The legs of our dinosaur are soft skin round a fixed steel post. I'd like you to do the inner half of the left leg, the side toward the body.

Datum is the post's axis at the rock's surface. The post is 32 mm thick. It stands upright to 422 mm, leans back to a point 220 mm behind at 652 mm, then runs upright again, with 96 mm bends. The outer half of the leg meets yours on the upright fore-and-aft plane through the post. At the top your piece ends against the thigh, along a line through (−256, 572), (−120, 530) and (32, 584), forward and up. Toward the body the round of the belly hangs up to about 53 mm below that line, and there your piece ends against the belly.

The foot slips over the ankle: 88 × 84 mm at the rock, 76 × 72 mm at 62 mm up. Bolt heads stand 2 mm above the rock round the post. Nothing moves here, but children will squeeze it. 40 a year.

The steel is welded before the skin goes on, so a leg can't be a sleeve. Splitting it on the plane through the post's axis gives each half an open groove, which pulls straight out of a mould and closes round the post with glue. It is flexible moulded foam with a flocked surface; a simple mould is justified for 40 a year and repeats the sculpted shape.

The groove follows the bent post at 32.2 mm, just enough for fitting. The foam is about 20 mm thick beside the post at the ankle. It is thinnest behind the post, some 350 mm up, at under 10 mm, and a hard squeeze there will find the steel.

The ankle keeps the oval that the foot slips over. A 3 mm pocket underneath clears the bolt heads. Shallow creases, 5 mm deep some 360 mm up and 2.5 mm at the ankle, make it read as skin.

The model, in CadQuery:

```python
"""Left leg inside. The origin lies on the floor in the figure's middle plane; the post's axis meets the rock's surface at (-120, 150, 178)."""

import math
import cadquery as cq

ROCK_TOP = 178
TRACK = 150  # each leg from the middle
LEFT_POST_X = -120
TRUNK = [
    (-1126, 0, 90, 64, 6, 6, 6), (-1122, 0, 100, 64, 13, 13, 12), (-1107, 0, 136, 64, 19, 18, 17), (-1066, 0, 216, 61, 31, 29, 28),
    (-977, 0, 336, 56, 46, 33, 37), (-869, 0, 474, 53, 74, 54, 56), (-755, 0, 618, 50, 105, 103, 89), (-654, 0, 731, 45, 133, 133, 114),
    (-552, 0, 809, 38, 153, 156, 132), (-428, 0, 866, 27, 208, 230, 166), (-296, 0, 905, 17, 280, 284, 186), (-151, 0, 948, 20, 275, 278, 192),
    (-38, 0, 1030, 31, 238, 218, 184), (71, 0, 1108, 43, 212, 208, 165), (168, 0, 1197, 56, 170, 172, 141), (246, 0, 1292, 65, 128, 130, 128),
    (277, 0, 1371, 65, 135, 130, 116), (304, 0, 1443, 60, 141, 130, 113), (347, 0, 1493, 50, 128, 115, 102), (385, 0, 1535, 42, 103, 95, 78), (415, 0, 1560, 40, 66, 66, 48)]
TORSO_ROWS = (6.3, 15.4)
ANKLE = [(5, 0, 170, 90, 44, 44, 42), (4, 0, 205, 90, 42, 43, 40), (0, 0, 240, 90, 38, 38, 36)]  # about the leg post
LEFT_LEG = [(x + LEFT_POST_X, TRACK, *rest) for x, _, *rest in ANKLE] + [
    (-126, TRACK, 275, 90, 40, 39, 36), (-128, TRACK, 312, 90, 41, 41, 37), (-114, TRACK, 370, 90, 47, 47, 40), (-104, TRACK, 450, 90, 55, 55, 45),
    (-94, TRACK, 530, 90, 51, 52, 45), (-100, TRACK, 590, 90, 75, 75, 58), (-156, TRACK, 650, 90, 106, 104, 65), (-204, TRACK, 750, 90, 135, 135, 72),
    (-272, TRACK, 855, 90, 146, 144, 72), (-322, 140, 960, 90, 126, 134, 70), (-330, 112, 1050, 90, 100, 116, 64), (-318, 72, 1115, 90, 66, 84, 54), (-305, 42, 1142, 90, 32, 40, 26)]
LEG_FOLDS = [(-5, 8, [(-150, 530), (-80, 532), (-40, 552)]), *((-2.5, 6, [(-170, z + 4), (-120, z), (-80, z - 2)]) for z in (272, 305, 338))]
GROIN_SEAM = [(-520, 826), (-461, 781), (-376, 750), (-240, 708), (-88, 762), (35, 890)]  # the inner half of a leg ends here
ROCK_WALL = 3.2
DECK_BOARD = 9
SEAT_TOP = ROCK_TOP - ROCK_WALL - DECK_BOARD
FOOT_PLATE = 36
POST = 32
POST_BEND = 96
HIP_X = -340
HIP_Z = 960
HIP_BAR = 40
POST_FOOT, POST_HEAD = SEAT_TOP + 1, HIP_Z - HIP_BAR / 2  # a post passes into its foot plate
LEFT_POST = [(LEFT_POST_X, TRACK, POST_FOOT), (LEFT_POST_X, TRACK, 600), (HIP_X, TRACK, 830), (HIP_X, TRACK, POST_HEAD)]


def distances(runs):
    """The distance from the start to each end of the runs."""
    marks = [0]
    for run in runs:
        marks.append(marks[-1] + run)
    return marks


def run_at(marks, s):
    """The number of the run in which the distance s lies."""
    return min(sum(mark <= s for mark in marks), len(marks) - 1) - 1


def eased(rows, step, span=None):
    """Rows about a step apart, on smooth curves through the given ones. span: the row numbers where they start and end; a fraction lies between two rows."""
    runs = [math.dist((*a[:3], a[6]), (*b[:3], b[6])) for a, b in zip(rows, rows[1:])]
    marks = distances(runs)
    rates = [[(v - u) / h for u, v in zip(a, b)] for a, b, h in zip(rows, rows[1:], runs)]
    slopes = [rates[0], *([(p * k + q * h) / (h + k) for p, q in zip(a, b)] for a, b, h, k in zip(rates, rates[1:], runs, runs[1:])), rates[-1]]
    start, end = (marks[int(i)] + i % 1 * runs[min(int(i), len(runs) - 1)] for i in span or (0, len(runs)))
    count, out = max(round((end - start) / step), 4), []
    for i in range(count + 1):
        s = start + (end - start) * i / count
        k = run_at(marks, s)
        t, h = (s - marks[k]) / runs[k], runs[k]
        out.append([(1 + 2 * t) * (1 - t) ** 2 * a + t * (1 - t) ** 2 * h * p + t * t * (3 - 2 * t) * b + t * t * (t - 1) * h * q
                    for a, b, p, q in zip(rows[k], rows[k + 1], slopes[k], slopes[k + 1])])
    return out


def rounded_line(line):
    """The line of a fold with its corners eased."""
    for _ in range(2):
        line = [line[0], *((a[0] + (b[0] - a[0]) * t, a[1] + (b[1] - a[1]) * t) for a, b in zip(line, line[1:]) for t in (0.2, 0.8)), line[-1]]
    return line


def swelling(x, z, folds):
    """How far the folds lift the hide at x, z; an open fold dies away toward its ends."""
    lift = 0
    for height, half, line in folds:
        if min(abs(x - p[0]) + abs(z - p[1]) for p in line) > 3 * half + 70:
            continue
        line, near = rounded_line(line), []
        for k, ((ax, az), (bx, bz)) in enumerate(zip(line, line[1:])):
            t = min(max(((x - ax) * (bx - ax) + (z - az) * (bz - az)) / ((bx - ax) ** 2 + (bz - az) ** 2), 0), 1)
            near.append((math.hypot(x - ax - t * (bx - ax), z - az - t * (bz - az)), (k + t) / (len(line) - 1)))
        off, along = min(near)
        lift += height * math.exp(-((off / half) ** 2)) * (1 if line[0] == line[-1] else min(0.25 + math.sin(math.pi * along), 1))
    return lift


def section(row, arc, count, folds):
    """The two edges of one section, over an arc that is counted in degrees from its top toward +y."""
    x, y, z, slope, above, below, half = row
    fine = []
    for k in range(241):
        turn = math.radians(arc[0] + (arc[1] - arc[0]) * k / 240)
        c, s = math.cos(turn), math.sin(turn)
        fine.append(complex(half * s, (above if c > 0 else below) * c))
    run = distances(abs(b - a) for a, b in zip(fine, fine[1:]))
    sin, cos, points = math.sin(math.radians(slope)), math.cos(math.radians(slope)), []
    for k in range(count + 1):
        i = run_at(run, run[-1] * k / count)
        way = (fine[i + 1] - fine[i]) / (run[i + 1] - run[i])
        p = fine[i] + way * (run[-1] * k / count - run[i])
        p += 1j * way * swelling(x - p.imag * sin, z + p.imag * cos, folds)
        points.append(cq.Vector(x - p.imag * sin, y + p.real, z + p.imag * cos))
    return [cq.Edge.makeSpline(points, parameters=list(range(count + 1))), cq.Edge.makeLine(points[-1], points[0])]


def flesh(rows, step, count, arc, span=None, folds=()):
    """A limb, lofted through close-set sections."""
    sections = [section(row, arc, count, folds) for row in eased(rows, step, span)]
    strips = [cq.Face.makeRuledSurface(*pair) for a, b in zip(sections, sections[1:]) for pair in zip(a, b)]
    ends = [cq.Face.makeFromWires(cq.Wire.assembleEdges(edges)) for edges in (sections[0], sections[-1])]
    solid = cq.Solid.makeSolid(cq.Shell.makeShell([ends[0], *strips, ends[1]])).fix()
    return cq.Workplane(obj=solid)


def half_arc(side, past=14):
    return (-past, 180 + past) if side > 0 else (-180 - past, past)


def belt(*circles):
    """An outline that runs anticlockwise round circles (x, y, radius)."""
    runs = []
    for (ax, ay, ar), (bx, by, br) in zip(circles, circles[1:] + circles[:1]):
        turn = math.atan2(by - ay, bx - ax) - math.acos((ar - br) / math.hypot(bx - ax, by - ay))
        c, s = math.cos(turn), math.sin(turn)
        runs.append(((ax + ar * c, ay + ar * s), (bx + br * c, by + br * s)))
    outline = cq.Workplane("XY").moveTo(*runs[0][0])
    for (_, end), (start, _) in zip(runs, runs[1:] + runs[:1]):
        outline = outline.lineTo(*end).tangentArcPoint(start, relative=False)
    return outline.close()


def foot_plate_outline(grow=0):
    return belt((0, 0, FOOT_PLATE + grow), (80, -13, 11 + grow), (80, 13, 11 + grow))


torso = flesh(TRUNK, 14, 12, half_arc(1), TORSO_ROWS)
below_rock = cq.Workplane("XY").box(6000, 6000, 3000, centered=(True, True, False)).translate((0, 0, ROCK_TOP - 3000))
outer_half = cq.Workplane("XY").box(6000, 3000, 6000, centered=(True, False, True)).translate((0, TRACK, 0))
lap = (
    cq.Workplane("XZ")
    .spline(GROIN_SEAM)
    .lineTo(100, 900)
    .lineTo(100, 1300)
    .lineTo(-520, 1300)
    .close()
    .extrude(1400, both=True)
)
post_line = cq.Wire.makePolygon([cq.Vector(*p) for p in LEFT_POST]).fillet(POST_BEND)
post = cq.Workplane("XY", origin=LEFT_POST[0]).circle((POST + 0.2) / 2).sweep(post_line)
plate_pocket = foot_plate_outline(-3).extrude(4).translate((LEFT_POST_X, TRACK, ROCK_TOP - 1))  # room for the bolts' heads

result = (
    flesh(LEFT_LEG, 7, 32, half_arc(-1), (0, len(LEFT_LEG) - 4), LEG_FOLDS)
    .cut(below_rock)
    .cut(torso)
    .cut(outer_half)
    .cut(lap)
    .cut(post)
    .cut(plate_pocket)
)
```
